- Holds a toothed belt in the grooves of a carrier block, so that the belt pulls a slide along.
- Belt: 3 mm pitch, 15 mm wide, its middle 14.25 mm above the guide's seat (datum, z 0).
- Carrier block: 39 mm long, from z 1 to z 28, grooved for every tooth. It can be tapped right through above and below the belt. The slide bears on its top.
- A fixed wall runs past, 4.6 mm outside the belt's back. Nothing may touch it, screw heads included.
- Belt pull up to 120 N, reversing; the grooves carry it, and this piece keeps the teeth from climbing out.
- Dry, indoors.
- 900 a year.

The wall decides this piece. Out of 4.6 mm, a 2 mm plate and an M3 button head of 1.65 leave about 1 mm of running clearance. Steel is chosen because at 2 mm it stays stiff between its screws, where a thicker aluminium plate would use up the gap. It is a flat laser-cut blank with no folds.

The plate is as long as the carrier, 39 mm, so it covers every tooth in the grooves. Its four 3.4 mm holes lie at 15 mm either side of the middle and at z 4.2 and 24.3. That puts the M3 screws about 1 mm clear of the belt's edges, and the belt needn't be pierced. The top edge stops at z 27.5, half a millimetre under the carrier's top, so the slide seats on the carrier and not on the clamp. The corners are rounded by 1 mm.

The model, in build123d:

```python
"""Belt clamp, drawn flat: x runs along the belt from the plate's middle, y is the height above the guide's seat (the brief's z), and z is the thickness."""

from build123d import *

CUT = Mode.SUBTRACT
CLEAR = {2.5: 2.9, 3: 3.4, 4: 4.5, 5: 5.5, 6: 6.6, 8: 9}
HANGER_L = 39
HANGER_LOW = 1
HANGER_TOP = 28
GRIP_T, GRIP_X, GRIP_ZS = 2, 15, (4.2, 24.3)


def both(half, about=0):
    return (about - half, about + half)


def patch(xs, ys, mode=Mode.ADD, radius=0):
    width, height = abs(xs[1] - xs[0]), abs(ys[1] - ys[0])
    with Locations((sum(xs) / 2, sum(ys) / 2)):
        RectangleRounded(width, height, radius, mode=mode) if radius else Rectangle(width, height, mode=mode)


def discs(points, d, mode=Mode.ADD):
    with Locations(*points):
        Circle(d / 2, mode=mode)


with BuildPart() as plate:
    with BuildSketch():
        patch(both(HANGER_L / 2), (HANGER_LOW, HANGER_TOP - 0.5), radius=1)
        discs([(x, z) for x in both(GRIP_X) for z in GRIP_ZS], CLEAR[3], CUT)
    extrude(amount=GRIP_T)

result = plate.part
```
